Wanted: the axle for a small plastic roller that keeps a ball in a toy cart.
- The acetal roller is 3.2 mm wide, with a 2.8 mm bore. A recess in its outer face, 4.4 mm across and 0.9 mm deep, leaves 2.3 mm of bore.
- It must turn freely, with 0.3 to 0.5 mm of end float, however hard the axle is driven in.
- The holder is an ABS boss with a blind hole, 1.99 mm across and 6.4 mm deep, with a flat face round its mouth.
- The ball pushes the roller sideways with about 8 N when a child clicks it in.
- The axle goes in from the roller's side in one stroke, and must not work loose in a child's hands.
- Dry rooms, damp fingers.
- 100,000 a year.

End float that doesn't depend on the press calls for a shoulder. The journal is 2.6 mm across and 2.7 mm long; it stops on the boss's face and leaves 2.7 - 2.3 = 0.4 mm of float. In the 2.8 mm bore it has 0.2 mm of play.

Below the shoulder, a 2.0 mm stem passes the roller freely and enters the boss for 6 mm. A plain stem would have only 2.0 - 1.99 = 0.01 mm of grip, which the tolerances can use up, so that the axle could work loose. The stem therefore has a knurl of twelve straight ridges, 4 mm long and raised to 2.1 mm, which bites into the ABS with 2.1 - 1.99 = 0.11 mm of grip. The push acts about 1.8 mm from the shoulder, so the stem bends with 8 x 1.8/(π x 2³/32) = 18 MPa, little for steel.

The head, 4 mm across and 0.8 mm high, sits in the roller's recess. A broken edge at the stem's point leads it into the hole.

Cold heading forms head and steps from wire without chips, which suits 100,000 a year. The knurl is rolled on afterwards. Nickel keeps off rust.

The model, in OpenSCAD:

```openscad
// Short pin.

$fn = 96;

STEM_D = 2;
STEM_L = 6;
JOURNAL_D = 2.6;
SHORT_JOURNAL = 2.7;
PIN_HEAD_D = 4;
PIN_HEAD_H = 0.8;
KNURL_D = 2.1;  // over the ridges, which bite into the boss
KNURL_Z = [1, 5];  // from the shoulder down

// A headed pin whose shank steps down from the journal to the stem.
// Its head bears on z = 0, its shank points down.
module shoulder_pin(journal) {
    length = journal + STEM_L;
    rotate_extrude()
        polygon([
            [0, -length],
            [STEM_D / 2 - 0.3, -length],
            [STEM_D / 2, 0.5 - length],
            [STEM_D / 2, -journal],
            [JOURNAL_D / 2, -journal],
            [JOURNAL_D / 2, 0],
            [PIN_HEAD_D / 2, 0],
            [PIN_HEAD_D / 2, PIN_HEAD_H - 0.2],
            [PIN_HEAD_D / 2 - 0.25, PIN_HEAD_H],
            [0, PIN_HEAD_H]
        ]);
}

module knurl() {
    linear_extrude(KNURL_Z[1] - KNURL_Z[0])
        for (turn = [0, 30, 60])  // the corners of three squares make the twelve ridges
            rotate(turn)
                circle(d = KNURL_D, $fn = 4);
}

union() {
    shoulder_pin(SHORT_JOURNAL);
    translate([0, 0, -SHORT_JOURNAL - KNURL_Z[1]])
        knurl();
}
```
